Links the piston of a 20 mm air cylinder to a tool plate. z = 0 is the rod's front end, where it bears on the plate.
- Plate: an M5 screw comes through it and enters the rod by 8.5 mm.
- Piston: a 10 mm pilot from z = 49.5 to its floor at 54.5, then an M6 thread up to 65. No air may leak through this joint.
- A rod seal and a bronze bush, both 10 mm bore, run on the rod; the seal covers z = 10.5 to 39. It is pushed on over the front end.
- Push 314 N, pull 236 N at 10 bar.
- The rod must be held while the M5 screw is tightened; with the slide closed, only z = 1 to 4.5 is open to a tool.
- Dusty indoor air, no oil. Quantity 3,000 yearly.

Stainless 303 resists rust where the wiper leaves the rod bare, and it turns well. The rod is ground to 9.97 for seal and bush.

The shoulder at 54.5 takes the push, and an M6 stud 10 long holds the pull. Its weakest section is the 4.6 mm thread relief: 236 / 16.6 = 14 MPa. A groove 0.8 deep, just ahead of the shoulder, takes a 1 mm O-ring that seals inside the pilot.

Two flats, 8 across and 6 long, take a thin spanner in the gap. They run out in 30 degree ramps by z = 7.7. The seal can climb them when it is fitted, and in service it never comes back that far. The front rim has the same 30 degree lead.

The M5 thread is 10.5 deep, 2 more than the screw uses.

The part in build123d (millimetres):

```python
"""Piston rod."""

import math
from build123d import *

BORE = 20
EDGE = 0.3  # edge break and small lead-in
LEAD_ANGLE = 30  # lead-ins that a seal passes
M5 = (5, 0.8, 4.2)
M6 = (6, 1, 5)
BODY_L = 73
RECESS_DEPTH = 6.4
DRILL_POINT = 140
PLATE_T = 19
ROD_SEAT = 1
PAD_T = 3.5  # sheet of 90 Shore A
FLANGE_T = 1.9
PLUG_L = 6.4
PISTON_L = 15.5
PISTON_GAP = 1.6  # to the rear plug when retracted: more than the pads give in a blow, plus the tolerances
PILOT_DEPTH = 5
ROD_D = 10
ROD_PLAY = 0.03
ROD_CHAMFER = 0.5
ROD_THREAD = 10.5
ROD_DRILL = 13
FLATS_AF, FLATS_L = 8, 6
STUD_L = 10
RELIEF_D, RELIEF_W = 4.6, 2
ROD_GROOVE_D, ROD_GROOVE_W = 8.4, 1.4
ROD_GROOVE_END = 1.5  # from the shoulder
FRONT = PLATE_T + PAD_T
REAR = FRONT + BODY_L
CLOSURE_DEPTH = RECESS_DEPTH - FLANGE_T
PISTON_AT = REAR - CLOSURE_DEPTH - PLUG_L - PISTON_GAP - PISTON_L
ROD_AT = PLATE_T - ROD_SEAT
ROD_L = PISTON_AT + PILOT_DEPTH - ROD_AT  # to its shoulder
ROD_GROOVE_Z = ROD_L - ROD_GROOVE_END - ROD_GROOVE_W


def point_length(d, angle=DRILL_POINT):
    """Length of a drill's point."""
    return d / 2 / math.tan(math.radians(angle / 2))


def lead(width):
    """Length of a seal's lead-in of that radial width."""
    return width / math.tan(math.radians(LEAD_ANGLE))


def turned(outline):
    """A solid of revolution about z from (radius, z) corners."""
    with BuildPart() as solid:
        with BuildSketch(Plane.XZ) as section:
            Polygon(*outline, align=None)
        revolve(section.sketch, axis=Axis.Z)
    return solid.part


def drilled(steps, mouth=EDGE, angle=DRILL_POINT):
    """A hole along +z from z = 0: (diameter, depth) steps, a chamfered mouth, and a drill's point (angle None: a flat floor)."""
    first, (last, depth) = steps[0][0], steps[-1]
    outline, start = [(0, 0), (first / 2 + mouth, 0)], mouth
    for d, end in steps:
        outline += [(d / 2, start), (d / 2, end)]
        start = end
    return turned([*dict.fromkeys(outline), (0, depth + (point_length(last, angle) if angle else 0))])


def tapped(thread, length, depth, mouth=EDGE):
    """A blind tapped hole, its thread plain at the major diameter."""
    return drilled([(thread[0], length), (thread[2], depth)], mouth)


def flat_ring(d, bore, thickness):
    with BuildPart() as ring:
        with BuildSketch():
            Circle(d / 2)
            Circle(bore / 2, mode=Mode.SUBTRACT)
        extrude(amount=thickness)
    return ring.part


rod, stud, relief, tip = (ROD_D - ROD_PLAY) / 2, M6[0] / 2, RELIEF_D / 2, ROD_L + STUD_L
blank = turned([
    (0, 0), (rod - ROD_CHAMFER, 0), (rod, lead(ROD_CHAMFER)), (rod, ROD_L - EDGE), (rod - EDGE, ROD_L), (relief, ROD_L), (relief, ROD_L + RELIEF_W),
    (stud, ROD_L + RELIEF_W), (stud, tip - (stud - relief)), (relief, tip), (0, tip)])
groove = flat_ring(BORE, ROD_GROOVE_D, ROD_GROOVE_W)
screw_hole = tapped(M5, ROD_THREAD, ROD_DRILL)
with BuildPart() as piston_rod:
    add(blank)
    with Locations((0, 0, ROD_GROOVE_Z)):
        add(groove, mode=Mode.SUBTRACT)
    add(screw_hole, mode=Mode.SUBTRACT)
    with BuildSketch(Plane.XZ):  # spanner flats, which run out in ramps that the rod seal can climb
        flat, clear = FLATS_AF / 2, ROD_D / 2
        Polygon((flat, 0), (clear, 0), (clear, FLATS_L + lead(clear - flat)), (flat, FLATS_L), align=None)
        mirror(about=Plane.YZ)
    extrude(amount=ROD_D, both=True, mode=Mode.SUBTRACT)

result = piston_rod.part
```
